We need the insulating body of a plug-in relay socket, 200,000 a year, for 300 V in a closed cabinet; it must meet V-0. Positions are from the socket's axis, heights from the panel. On top it takes eight 2.36 mm pins at 45°, from 22.5°, on a 17.45 mm circle, an 8 mm post with its key toward −y, and 80 N either way. Eight contact strips with 7 × 6.8 mm pads, clamped at height 11.9, lie on steel nuts 8.5 × 6.9 mm (tops at 11.1) at 9.6 mm pitch, 17.9 mm to either side; the nuts must not turn at 0.8 N·m or lift. Clamp plates are 7.3 mm square. A moulded base with hooks for a 35 mm top-hat rail closes it below at height 5.0. A sprung latch under the +y end needs a spring seat and 20 N stop at y = 23.4. M4 panel screws sit at x = ±16.4, and a 0.9 mm hold-down wire hooks on at (±16, −7.8).

Live strips must be kept apart and nuts held still, in one piece that leaves a mould cheaply. PA6 V0 is tough and flame retardant. All cells open downward and all pockets upward, so only the two eyes for the hold-down wire need slides.

Pockets are 8 mm wide with 1.6 mm barriers, which also stop the clamp plates turning. Below each, a close window locates the pad and a wider seat takes the nut. The step between them leaves two ledges, 0.7 mm wide and thick, that hold the nut down. The seats taper by 1°, so a nut drops in easily and ends up snug.

Ribs run down to the base between the strips. Eight 2 mm pins pass through the base for heat-staking. Their ends are moulded plain, because 3.4 mm heads would catch in the mould and could not enter the base's 2.2 mm holes. They stand out 3.2 mm below the base, enough plastic for staked heads 3.4 mm wide and 1.1 mm high. The latch stop is a forked peg 1 mm thick: 20 N acting 2.2 mm below its root gives about 22 MPa. The boss is scalloped to clear the panel screws' heads.

CAD program (FreeCAD, mm):

```python
"""Housing."""

import math
import FreeCAD as App
import Part
from FreeCAD import Vector

WIDTH, LENGTH, HEIGHT = 40, 50.8, 24.6
WALL, DRAFT, PLAY = 1.6, 0.5, 0.1
RAIL_Z, FLOOR_Z, DECK_Z, BLOCK_Z = 3.8, 11.8, 13.2, 19.8
RIM_Z = RAIL_Z + PLAY
BLOCK_Y, POCKET_Y, SCREW_Y = 12.2, 14, 17.9
PITCH, POCKET_W = 9.6, 8
RELIEF_X, RELIEF_Y = 19, 18.2
BOSS_D, SCALLOP_D, SCALLOP_R, BRIDGE_W, EDGE_R, ROOT_R = 25, 11, 2, 11, 0.3, 0.5
GROOVE_CIRCLE, GROOVE_L, GROOVE_W, GROOVE_DEPTH = 15.6, 3, 0.7, 0.4
MOUNT_X, MOUNT_W = 16.4, 4.4  # slots for two M4 or 6-32 panel screws
WAIST_X, WAIST_Y = 19, 3.8  # the sides step in for a hold-down wire
LUG_X, LUG_T, LUG_Y, LUG_R = 16, 1.8, 6, 0.8
EYE_Y, EYE_W, EYE_H = 7.8, 1.1, 4.8
NOTCH_W, NOTCH_DEPTH = 3.8, 1
INNER_X, INNER_Y = WIDTH / 2 - WALL, LENGTH / 2 - WALL
PIN_CIRCLE, PIN_HOLE, PIN_LEAD, PIN_ANGLE = 17.45, 2.7, 0.2, 22.5
POST_HOLE, KEY_W, KEY_Y = 8.4, 2.6, 5.5
PIN_NEAR = PIN_CIRCLE / 2 * math.sin(math.radians(PIN_ANGLE))
SKIN, ROOF, RIB, HUB_WALL, SKIRT, SLACK = 1.2, 2, 1, 0.9, 0.8, 0.2
BASE_Z, CEILING_Z, ROOF_Z = RAIL_Z + SKIN, DECK_Z - SKIN, HEIGHT - ROOF
PAD_PLAY, NUT_PLAY, SEAT_DRAFT = 0.35, 0.25, 1  # at the mouth; a seat closes to 0.06 a side on the strip and fits the nut snugly
PEG_W, PEG_T, PEG_Z, PEG_LEAD, PEG_SLOT = 14, 1, 1.2, 0.5, 1.8
PEG_Y = LENGTH / 2 - NOTCH_DEPTH - PEG_T
STRIP_T = 0.8
BEND_R = 0.65
PAD_W = 7
PAD_L = 6.8
PAD_Z = FLOOR_Z + PLAY
TONGUE_W = 2.8
NECK_W = 2.6
OUTER_LEG_W = 4.8
INNER_LEG_W = PITCH - 2 * PIN_NEAR + NECK_W
TONGUE_Y = SCREW_Y + PAD_L / 2 + BEND_R + STRIP_T
NUT_W = 8.5
NUT_L = 6.9
NUT_T = 3.6
FLANGE_T = 1.6
NUT_Z, FLANGE_Z = PAD_Z - STRIP_T - NUT_T, PAD_Z - STRIP_T - FLANGE_T
LIP_SLOT = 1.2
HOOK_Z = RAIL_Z - LIP_SLOT
STAKE_D = 2
STAKE_HEAD = 3.4
STAKE_H = 1.1
RIB_STAKE, FOOT_STAKE = (9.2, 9.2, RAIL_Z), (13.9, 22.7, HOOK_Z)  # the rail's lip passes between head and hook
TERMINALS = [(end * (k - 1.5) * PITCH, end * SCREW_Y) for end in (1, -1) for k in range(4)]
SIDES = (1, -1)
STAKES = [(s * x, end * y, z) for x, y, z in (RIB_STAKE, FOOT_STAKE) for s in SIDES for end in SIDES]
X, Y, Z = Vector(1, 0, 0), Vector(0, 1, 0), Vector(0, 0, 1)


def contour(start, *steps):
    """A wire of lines, and of arcs where a step is a pair of points: middle and end."""
    edges, here = [], Vector(*start)
    for step in steps:
        if isinstance(step[0], tuple):
            middle, end = Vector(*step[0]), Vector(*step[1])
            edges.append(Part.Arc(here, middle, end).toShape())
        else:
            end = Vector(*step)
            edges.append(Part.makeLine(here, end))
        here = end
    return Part.Wire(edges)


def span(x0, x1, y0, y1):
    """A rectangle between two pairs of limits, as a function of its inset."""
    x0, x1 = sorted((x0, x1))
    y0, y1 = sorted((y0, y1))

    def outline(inset=0):
        a, b, c, d = x0 + inset, x1 - inset, y0 + inset, y1 - inset
        return contour((a, c), (b, c), (b, d), (a, d), (a, c))
    return outline


def taper(z0, z1, angle):
    return abs(z1 - z0) * math.tan(math.radians(angle))


def drafted(outline, z0, z1, angle=DRAFT, inset=0):
    """The outline carried from z0 to z1, narrowing toward z1 by the mould's draft."""
    start = outline(inset).translated(Vector(0, 0, z0))
    end = outline(inset + taper(z0, z1, angle)).translated(Vector(0, 0, z1))
    return Part.makeLoft([start, end], True, True)


def drafted_disc(x, y, radius, z0, z1, angle=DRAFT):
    """A round post from z0 to z1, narrowing toward z1 by the mould's draft."""
    return Part.makeCone(radius, radius - taper(z0, z1, angle), abs(z1 - z0), Vector(x, y, z0), Vector(0, 0, z1 - z0))


def both(shapes, normal):
    """The shapes and their mirror images."""
    return shapes + [shape.mirror(Vector(0, 0, 0), normal) for shape in shapes]


def edges_at(body, z):
    """The edges centred at a height."""
    return [e for e in body.Edges if abs(e.CenterOfMass.z - z) < PLAY]


def corner_edges(body, inset=0):
    """The four upright corners of the outline."""
    return [e for e in body.Edges
            if abs(e.CenterOfMass.x) > INNER_X - inset and abs(e.CenterOfMass.y) > INNER_Y - inset]


def plan(inset=0):
    """The housing's outline, with its waist and mounting slots."""
    x, y, slot = WIDTH / 2 - inset, LENGTH / 2 - inset, MOUNT_W / 2 + inset
    waist_x, waist_y = WAIST_X - inset, -BLOCK_Y - inset
    waist = [(x, waist_y), (waist_x, waist_y)]
    if inset < SKIRT:
        waist += [(waist_x, inset - WAIST_Y), (x, inset - WAIST_Y), (x, -slot)]
    else:  # the waist runs into the slot
        waist += [(waist_x, -slot)]
    return contour(
        (x, -y), *waist,
        (MOUNT_X, -slot), ((MOUNT_X - slot, 0), (MOUNT_X, slot)), (x, slot),
        (x, y), (-x, y),
        (-x, slot), (-MOUNT_X, slot), ((slot - MOUNT_X, 0), (-MOUNT_X, -slot)),
        *[(-a, b) for a, b in reversed(waist)],
        (-x, -y), (x, -y))


def boss_plan(inset=0):
    """The boss, scalloped for the heads of the panel screws."""
    radius, scallop, corner = BOSS_D / 2 - inset, SCALLOP_D / 2 + inset, SCALLOP_R - inset
    # Centre of the rounded corner between boss and scallop
    reach, gap = BOSS_D / 2 - SCALLOP_R, SCALLOP_D / 2 + SCALLOP_R
    x = (reach**2 + MOUNT_X**2 - gap**2) / (2 * MOUNT_X)
    y = math.sqrt(reach**2 - x**2)
    a0, a1 = math.atan2(y, x), math.atan2(-y, MOUNT_X - x)
    (ax, ay), (bx, by), (cx, cy) = [
        (x + corner * math.cos(a), y + corner * math.sin(a)) for a in (a0, (a0 + a1) / 2, a1)]
    return contour(
        (ax, ay),
        ((0, radius), (-ax, ay)),
        ((-bx, by), (-cx, cy)),
        ((scallop - MOUNT_X, 0), (-cx, -cy)),
        ((-bx, -by), (-ax, -ay)),
        ((0, -radius), (ax, -ay)),
        ((bx, -by), (cx, -cy)),
        ((MOUNT_X - scallop, 0), (cx, cy)),
        ((bx, by), (ax, ay)))


def keyed_post(z0, z1, grow=0):
    """The hole for the relay's post and key."""
    post = drafted_disc(0, 0, POST_HOLE / 2 + grow, z0, z1)
    key = drafted(span(-KEY_W / 2, KEY_W / 2, -KEY_Y, 0), z0, z1, inset=-grow)
    return post.fuse(key)


def diagonal_rib(inset=0):
    """A rib that leaves the hub at 45 degrees and turns toward the terminals."""
    r, start, half_turn = RIB / 2 - inset, POST_HOLE / 4, math.radians(22.5)
    k = r * math.sqrt(0.5)
    return contour(
        (start + k, start - k),
        (PITCH + k, PITCH - k),
        ((PITCH + r * math.cos(half_turn), PITCH - r * math.sin(half_turn)), (PITCH + r, PITCH)),
        (PITCH + r, POCKET_Y - inset),
        (PITCH - r, POCKET_Y - inset),
        (PITCH - r, PITCH + r * math.tan(half_turn)),
        (start - k, start + k),
        (start + k, start - k))


def foot_boss(inset=0):
    """The boss of a staking pin, joined to the end wall."""
    x, y, r = FOOT_STAKE[0], FOOT_STAKE[1], STAKE_D / 2 - inset
    end = y + STAKE_D - inset
    return contour((x + r, end), (x - r, end), (x - r, y), ((x, y - r), (x + r, y)), (x + r, end))


def housing_room():
    """The hollow under the housing: a ribbed cell for each strip and its nut"""
    room = drafted(plan, RIM_Z, CEILING_Z, inset=WALL)
    room = room.makeFillet(EDGE_R, corner_edges(room, WALL))
    boss = drafted(boss_plan, CEILING_Z, ROOF_Z, inset=SKIN)
    boss = boss.makeFillet(EDGE_R, edges_at(boss, ROOF_Z))
    room = room.fuse(boss)
    # Rebate for the base, which lengthens the way from live metal to the rail
    room = room.fuse(drafted(plan, RIM_Z, BASE_Z, inset=SKIRT))
    # The bridges are cored out
    core = span(SKIN - BRIDGE_W / 2, BRIDGE_W / 2 - SKIN, WALL - POCKET_Y, POCKET_Y - WALL)
    room = room.fuse(drafted(core, CEILING_Z, BLOCK_Z - WALL))
    # The pockets' floors; barriers and back walls go on down to the base
    back = SCREW_Y - NUT_L / 2 - WALL
    floors = [span(-WIDTH / 2, WIDTH / 2, s * back, s * LENGTH / 2) for s in SIDES]
    room = room.cut([drafted(floor, CEILING_Z, FLANGE_Z + PLAY) for floor in floors])
    walls = [span(-WIDTH / 2, WIDTH / 2, s * back, s * (back + WALL)) for s in SIDES]
    walls += [span(x - SKIN / 2, x + SKIN / 2, s * (back + WALL / 2), s * LENGTH / 2)
              for x in (-PITCH, 0, PITCH) for s in SIDES]
    room = room.cut([drafted(wall, CEILING_Z, BASE_Z) for wall in walls])
    # A close window locates each strip; the nut's wider seat ends in two ledges beside it
    windows, seats = [], []
    for x, y in TERMINALS:
        inner = abs(x) < PITCH
        w, h = (PAD_W + PAD_PLAY) / 2, (PAD_L + PAD_PLAY) / 2
        windows.append(span(x - w, x + w, y - h, y + h))
        w = ((INNER_LEG_W if inner else OUTER_LEG_W) + PAD_PLAY) / 2
        windows.append(span(x - w, x + w, math.copysign(BLOCK_Y, y), y))
        if inner:
            w = (TONGUE_W + PAD_PLAY) / 2
            windows.append(span(x - w, x + w, y, math.copysign(TONGUE_Y + SLACK, y)))
        w, h = (NUT_W + NUT_PLAY) / 2, (NUT_L + NUT_PLAY) / 2
        seats.append(span(x - w, x + w, y - h, y + h))
    room = room.multiFuse([drafted(window, BASE_Z, CEILING_Z, SEAT_DRAFT) for window in windows])
    room = room.multiFuse([drafted(seat, BASE_Z, NUT_Z + NUT_T, SEAT_DRAFT) for seat in seats])
    room = room.removeSplitter()
    # Hub, and ribs between the contact wells
    ribs = [drafted(span(-MOUNT_X, MOUNT_X, -RIB / 2, RIB / 2), ROOF_Z, BASE_Z),
            drafted(span(-RIB / 2, RIB / 2, -POCKET_Y, POCKET_Y), ROOF_Z, BASE_Z)]
    ribs += both(both([drafted(diagonal_rib, ROOF_Z, BASE_Z)], X), Y)
    room = room.cut(keyed_post(ROOF_Z, BASE_Z, HUB_WALL).multiFuse(ribs))
    # Bosses of the staking pins, on the ribs and the end walls
    bosses = [drafted_disc(RIB_STAKE[0], RIB_STAKE[1], STAKE_D / 2, BASE_Z, CEILING_Z, -DRAFT),
              drafted(foot_boss, BASE_Z, CEILING_Z, -DRAFT)]
    room = room.cut(both(both(bosses, X), Y))
    return room.removeSplitter()


def housing_pockets():
    """Terminal pockets; the outer ones have a relief in the side wall."""
    end_y = POCKET_Y + LENGTH / 2 - BLOCK_Y
    pockets = [span(x - POCKET_W / 2, x + POCKET_W / 2, math.copysign(POCKET_Y, y), math.copysign(end_y, y))
               for x, y in TERMINALS]
    pockets += [span(s * (INNER_X - WALL), s * RELIEF_X, end * POCKET_Y, end * RELIEF_Y)
                for s in SIDES for end in SIDES]
    return [drafted(pocket, FLOOR_Z, BLOCK_Z, -DRAFT) for pocket in pockets]


def lug_eye():
    """The eye for a hold-down wire, through the right lug."""
    x, r = LUG_X - LUG_T / 2, EYE_W / 2
    y0, y1, top = -EYE_Y - r, -EYE_Y + r, DECK_Z + EYE_H - r
    profile = contour(
        (x, y0, DECK_Z), (x, y1, DECK_Z), (x, y1, top), ((x, -EYE_Y, top + r), (x, y0, top)), (x, y0, DECK_Z))
    return Part.Face(profile).extrude(Vector(WIDTH / 2, 0, 0))


def staking_pins(end_d):
    """The pins through the base; their ends have the same volume as moulded and as staked"""
    pins = []
    end_h = STAKE_H * (STAKE_HEAD / end_d)**2
    for x, y, z in STAKES:
        end = Part.makeCylinder(end_d / 2, end_h, Vector(x, y, z - end_h))
        end = end.makeFillet(EDGE_R, [min(end.Edges, key=lambda e: e.CenterOfMass.z)])
        pins.append(end.fuse(Part.makeCylinder(STAKE_D / 2, BASE_Z - z, Vector(x, y, z))))
    return pins


pin_ends = STAKE_D  # as moulded; STAKE_HEAD gives the pins as staked

room, pockets, eye, pins = housing_room(), housing_pockets(), lug_eye(), staking_pins(pin_ends)
housing = drafted(boss_plan, DECK_Z, HEIGHT)
housing = housing.makeFillet(EDGE_R, edges_at(housing, HEIGHT))
housing = housing.fuse(drafted(plan, RIM_Z, DECK_Z)).removeSplitter()
root = [e for e in edges_at(housing, DECK_Z) if math.hypot(e.CenterOfMass.x, e.CenterOfMass.y) < BOSS_D / 2]
housing = housing.makeFillet(ROOT_R, root)
# Terminal blocks, bridged to the boss
blocks = [span(-WIDTH / 2, WIDTH / 2, s * BLOCK_Y, s * LENGTH / 2) for s in SIDES]
blocks.append(span(-BRIDGE_W / 2, BRIDGE_W / 2, -SCREW_Y, SCREW_Y))
housing = housing.multiFuse([drafted(block, RIM_Z, BLOCK_Z) for block in blocks]).removeSplitter()
housing = housing.makeFillet(EDGE_R, corner_edges(housing))
# Hold-down lugs
lug = drafted(span(LUG_X - LUG_T / 2, LUG_X + LUG_T / 2, -POCKET_Y, -LUG_Y), DECK_Z, BLOCK_Z)
lug = lug.makeFillet(LUG_R, [max(edges_at(lug, BLOCK_Z), key=lambda e: e.CenterOfMass.y)])
housing = housing.multiFuse(both([lug], X)).removeSplitter()
housing = housing.cut(room).cut(pockets + both([eye], X)).removeSplitter()
# Octal face
housing = housing.cut(keyed_post(HEIGHT, BASE_Z))
sink_r = PIN_HOLE / 2 + PIN_LEAD
pin_top = Vector(PIN_CIRCLE / 2, 0, HEIGHT)
pin_hole = Part.makeCylinder(PIN_HOLE / 2, ROOF, pin_top, -Z).fuse(
    Part.makeCone(sink_r, 0, sink_r / math.tan(math.radians(30)), pin_top, -Z))
housing = housing.cut([pin_hole.rotated(Vector(0, 0, 0), Z, PIN_ANGLE + 45 * k) for k in range(8)])
r = GROOVE_W / 2
x0, x1 = GROOVE_CIRCLE / 2 - GROOVE_L / 2 + r, GROOVE_CIRCLE / 2 + GROOVE_L / 2 - r
groove = Part.Face(contour(
    (x1, r, HEIGHT), (x0, r, HEIGHT), ((x0 - r, 0, HEIGHT), (x0, -r, HEIGHT)),
    (x1, -r, HEIGHT), ((x1 + r, 0, HEIGHT), (x1, r, HEIGHT)))).extrude(Vector(0, 0, -GROOVE_DEPTH))
housing = housing.cut([groove.rotated(Vector(0, 0, 0), Z, 45 * k) for k in range(8)])
# Forked peg: seat of the latch spring and outer stop of the latch
peg = [drafted(span(-PEG_W / 2, PEG_W / 2, PEG_Y, (LENGTH - SKIRT) / 2), RIM_Z, FLOOR_Z - WALL, -DRAFT)]
for x in (-PEG_W / 2, PEG_SLOT / 2):
    fork = contour(
        (x, PEG_Y + PEG_LEAD, PEG_Z), (x, PEG_Y + PEG_T, PEG_Z), (x, PEG_Y + PEG_T, RIM_Z),
        (x, PEG_Y, RIM_Z), (x, PEG_Y, PEG_Z + PEG_LEAD), (x, PEG_Y + PEG_LEAD, PEG_Z))
    peg.append(Part.Face(fork).extrude(Vector((PEG_W - PEG_SLOT) / 2, 0, 0)))
housing = housing.multiFuse(peg).removeSplitter()
# Screwdriver notch above the latch
housing = housing.cut(Part.makeBox(
    NOTCH_W, WALL, BASE_Z - RIM_Z, Vector(-NOTCH_W / 2, LENGTH / 2 - NOTCH_DEPTH, RIM_Z)))
housing = housing.multiFuse(pins).removeSplitter()

result = housing
Part.show(result)
```
